You have the main blade of a folding knife that, by law, must not lock.

Datum: the pivot, a 2.5 mm pin; x toward the point. Shut, a spring face lies at y = 3.8 from x = -3 to 14.2, and the spring's middle comes up to y = 3.2 around x = 33. Open, the face lies at y = -3.8, and its end at x = 3 is the stop, from y = -3.8 outward. The spring gives 0.8 mm.

The liners are 1.48 mm apart; leave 0.04 mm of play. Shut, they cover everything above y = -7.2 at mid-length and above y = -6.6 at x = 70. The edge and point must stay covered, and must not touch the spring when a hand squeezes the knife. A fingernail opens it, from the rear face, z = 0; in front, the saw lies only 0.65 mm away. Stay within x = 76 and y = -17.

Worst cut: 100 N, 40 mm from the pivot. Fish, fruit and rain. 50,000 a year.

Since nothing may lock, the tang does the holding: flats at 3.8 mm for shut and open, and a 4.6 mm round between them that lifts the spring 0.8 mm.

The blade is blanked from 420 stainless, hardened to about 54 HRC and ground to 1.44 mm. Each side is ground at 4° until 0.4 mm of thickness is left, then honed at 18°. The heel stays plain up to x = 15.5, so the wheel can run out.

Shut, a kick 13.5 mm from the pivot rests on the spring. That long arm resists a squeezing hand and keeps the edge about 1.9 mm clear at rest. The point, at (70.3, -5.9), lies 0.7 mm inside the liners.

At the heel the cut bends the blade by 100 N × 24.5 mm. Taken as a plain wedge 9.8 mm deep, that is about 425 MPa, safe at this hardness. The nick is milled near the back, at y = -10.4, where a nail reaches it.

CAD program (CadQuery, mm):

```python
"""Blade."""

import math
import cadquery as cq

spring_t = 1.48
side_play = 0.04  # tools are ground this much thinner than their springs, and run oiled
tool_t = spring_t - side_play
pin_d = 2.5
pin_play = 0.1
hole_d = pin_d + pin_play
tang_r, tang_flat, cam_corner = 4.6, 3.8, 0.4
shoulder_x, shoulder_y = 3, 6.4  # the stop of the open tool; closed, it is flush with the liners
long_kick_x = 13.5  # the long kick keeps the edge off the spring when a hand grips the closed knife
nick_slope, nick_cutter_w = 19, 2
blade_edge, blade_belly_r = [(15.5, 1.8), (57.6, 0.6), (70.3, -5.9)], 55
blade_grind, blade_hone, blade_land = 4, 18, 0.4  # the two bevels, and the thickness left at the edge before honing
blade_nick = ((47, -10.4), -6, 80, 0.55)  # on the rear face


def outline(corners):
    """Straight sides and rounded corners, from a sharp first corner; left open."""
    line = cq.Workplane("XY").moveTo(*corners[0][:2])
    for i, (x, y, *r) in enumerate(corners[1:], 1):
        if not r:
            line = line.lineTo(x, y)
            continue
        corner = cq.Vector(x, y)
        back = (cq.Vector(*corners[i - 1][:2]) - corner).normalized()
        ahead = (cq.Vector(*corners[(i + 1) % len(corners)][:2]) - corner).normalized()
        reach = r[0] / math.tan(back.getAngle(ahead) / 2)
        start, end = corner + back * reach, corner + ahead * reach
        line = line.lineTo(start.x, start.y).tangentArcPoint((end.x, end.y), relative=False)
    return line


def end_tool(corners, kick):
    """A blank on the cam tang: the kick, a flat for closed, the round end, and a flat up to the shoulder for open."""
    shut = [(kick, tang_flat), (kick / 2, tang_flat - 0.3, 5), (0, tang_flat), (-2 * tang_r, tang_flat)]
    flats = [*shut, (-2 * tang_r, -tang_flat), (shoulder_x, -tang_flat, 0.3)]
    waste = (
        cq.Workplane("XY")
        .moveTo(-1.5 * tang_r, 0)
        .rect(3 * tang_r, 3 * tang_r)
        .extrude(tool_t)
        .cut(cq.Workplane("XY").circle(tang_r).extrude(tool_t))
    )
    return (
        outline(flats + corners)
        .close()
        .moveTo(0, 0)
        .circle(hole_d / 2)
        .extrude(tool_t)
        .cut(waste)
        .edges("|Z")
        .edges("<X")
        .fillet(cam_corner)
    )


def nail_nick(nick):
    """The cutter of a nail nick in the rear face; its axis leans toward the tool's back."""
    at, angle, d, depth = nick
    place = (
        cq.Location((*at, 0), (0, 0, 1), angle)
        * cq.Location((0, 0, 0), (0, 1, 0), 180)
        * cq.Location((0, 0, 0), (1, 0, 0), 90 + nick_slope)
    )
    return cq.Workplane(cq.Plane(place)).moveTo(0, d / 2 - depth).circle(d / 2).extrude(-nick_cutter_w)


def blade_blank():
    heel, belly, tip = blade_edge
    return end_tool(
        [
            (shoulder_x, -shoulder_y, 0.4),
            (59, -13.5, 33),
            tip,
            (*belly, blade_belly_r),
            heel,
            (14.9, tang_flat, 0.8),
        ],
        long_kick_x,
    )


def blade_line():
    """The cutting edge, from the heel on past the tip."""
    heel, belly, tip = blade_edge
    way = (cq.Vector(*tip) - cq.Vector(*belly)).normalized()
    end = cq.Vector(*tip) + way * 3
    return outline([heel, (*belly, blade_belly_r), (end.x, end.y)]).wire()


grind, hone = math.tan(math.radians(blade_grind)), math.tan(math.radians(blade_hone))
hone_w, grind_w = blade_land / 2 / (hone - grind), tool_t / 2 / grind

heel_way = (cq.Vector(*blade_edge[1]) - cq.Vector(*blade_edge[0])).normalized()
wheel_plane = cq.Plane(
    origin=(*blade_edge[0], tool_t / 2),
    xDir=(-heel_way.y, heel_way.x, 0),
    normal=(heel_way.x, heel_way.y, 0),
)
wheel = (
    cq.Workplane(wheel_plane)
    .polyline([
        (0.3, -0.3 * hone - 0.01),
        (-hone_w, hone_w * hone),
        (-grind_w, (tool_t + blade_land) / 2),
        (0.3, tool_t),
    ])
    .close()
    .sweep(blade_line(), transition="transformed")
)

result = (
    blade_blank()
    .cut(wheel)
    .cut(wheel.mirror("XY", (0, 0, tool_t / 2)))
    .cut(nail_nick(blade_nick))
)
```
